- A robot carries a 350 kg load on two rails above a sheet tray. This upright plate is one of four that hold the rails up. Datum: middle of the tray's top.
- Tray: 486 wide; the plate stands on it.
- Rails: 7.94 thick, inner faces at x ±210, lower edges 135.6 mm up. They are joined to the plate for good.
- Load: 430 N at each rail, or 860 N if the load rocks on two corners.
- Cables run up and down behind the plate, near each end. One, through a 10 mm grommet, enters at x -233, 113.6 up.
- A blind oval plug, 40 x 13, sits in the middle, 12.6 up.
- The space between the rails stays open above 26 mm. Covers will follow the plate's outline.
- Indoors, painted black. 120 a year.

Two posts on one foot make a wide U, and I cut it from a single sheet, so the distance between the rails comes from the laser and not from the welder.

Each rail stands on a step 135.6 mm up. Outside it the post goes on for another 17 mm, so the rail is located sideways before it is welded.

The posts are about 36 mm wide above the bar and 40 at the step, which leaves room behind them for the cables. The highest stress is on the step: 860 N on the 7.94 mm of its 4.76 mm edge that the rail covers is about 23 MPa. Just below, the load acts 16 mm off the post's middle and gives about 15 MPa, beside the cable's hole I get about 17, and at the post's foot about 19. Strength decides nothing here, so plain S235 will do, in 4.76 mm sheet.

The bar between the posts is 25.6 mm high, just under the allowed height. The oval slot leaves 6 mm of it above and below, enough for a bar that lies on the tray and is stitch welded to it.

Above the bar the posts keep out of the space between the rails: their inner edges run from x ±212 at the foot to ±210 at the step. Posts that widen downward to ±193 would reach into that space by 17 mm at the foot and 2 mm at the step. Even edges straight up at ±210 would leave the 3 mm round in the corner 1.6 mm inside it, at 26 mm up. No strip of plate is left inside the rails for a weld bead, so the rails are welded to the posts along their outer faces.

A cover that follows these edges is 424 mm wide at the bar, and the rails are 420 apart. I ask its designer to make it in two halves, which go down between the rails and slide out under them.

The part in CadQuery (millimetres):

```python
"""Outer cross plate. z runs up from the ground under the robot, so the tray's top is at z = TRAY_TOP, 636.36; y = 0 is the middle of the sheet."""

import math
import cadquery as cq

MEDIUM = 4.76
PLATE_8 = 7.94
PLATE_13 = 12.7
SHELF_Z = 195
SHELF_TOP = SHELF_Z + PLATE_13
CELL_H = 31
ARM = 620
ANGLE = 25
DECK_Z = SHELF_TOP + CELL_H
DECK_TOP = DECK_Z + MEDIUM
AXIS_H = 40
AXIS_Z = DECK_TOP + AXIS_H
TOP_AXIS_Z = AXIS_Z + ARM * math.sin(math.radians(ANGLE))
FRAME_Z = TOP_AXIS_Z + AXIS_H
PLATFORM_Z = FRAME_Z + PLATE_8
PLATFORM_TOP = PLATFORM_Z + PLATE_8
TRAY_W = 243
TRAY_H = 35
TRAY_TOP = PLATFORM_TOP + TRAY_H
MEMBER_Z = 662
UPRIGHT_X, UPRIGHT_KNEE, UPRIGHT_Z, SLOPE_FOOT, SLOPE_TOP, STEP_Z = 250, 676, 789, 212, 210, 772  # the slope keeps the corner's round, too, out of the space between the rails
GROMMET_W, GROMMET_H, GROMMET_Z = 40, 13, 649
ENTRY_X, ENTRY_Z, ENTRY_D = 233, 750, 10  # where a sensor's cable enters its upright
RAIL_X = 210
RAIL_T = PLATE_8


def mirrored(half):
    """A whole outline from its right half."""
    return [*half, *[(-x, z) for x, z in reversed(half)]]


RAIL_OUT = RAIL_X + RAIL_T

half = [(TRAY_W, TRAY_TOP), (UPRIGHT_X, UPRIGHT_KNEE), (UPRIGHT_X, UPRIGHT_Z), (RAIL_OUT, UPRIGHT_Z), (RAIL_OUT, STEP_Z), (SLOPE_TOP, STEP_Z), (SLOPE_FOOT, MEMBER_Z)]

result = (
    cq.Workplane("XZ", origin=(0, MEDIUM / 2, 0))
    .polyline(mirrored(half))
    .close()
    .moveTo(-ENTRY_X, ENTRY_Z)
    .circle(ENTRY_D / 2)
    .moveTo(0, GROMMET_Z)
    .slot2D(GROMMET_W, GROMMET_H)
    .extrude(MEDIUM)
    .edges("|Y")
    .edges(">Z")
    .edges("<X or >X")
    .fillet(5)
    .edges("|Y")
    .edges(cq.selectors.BoxSelector((-SLOPE_FOOT - 1, -MEDIUM, MEMBER_Z - 1), (SLOPE_FOOT + 1, MEDIUM, MEMBER_Z + 1)))
    .fillet(3)
)
```
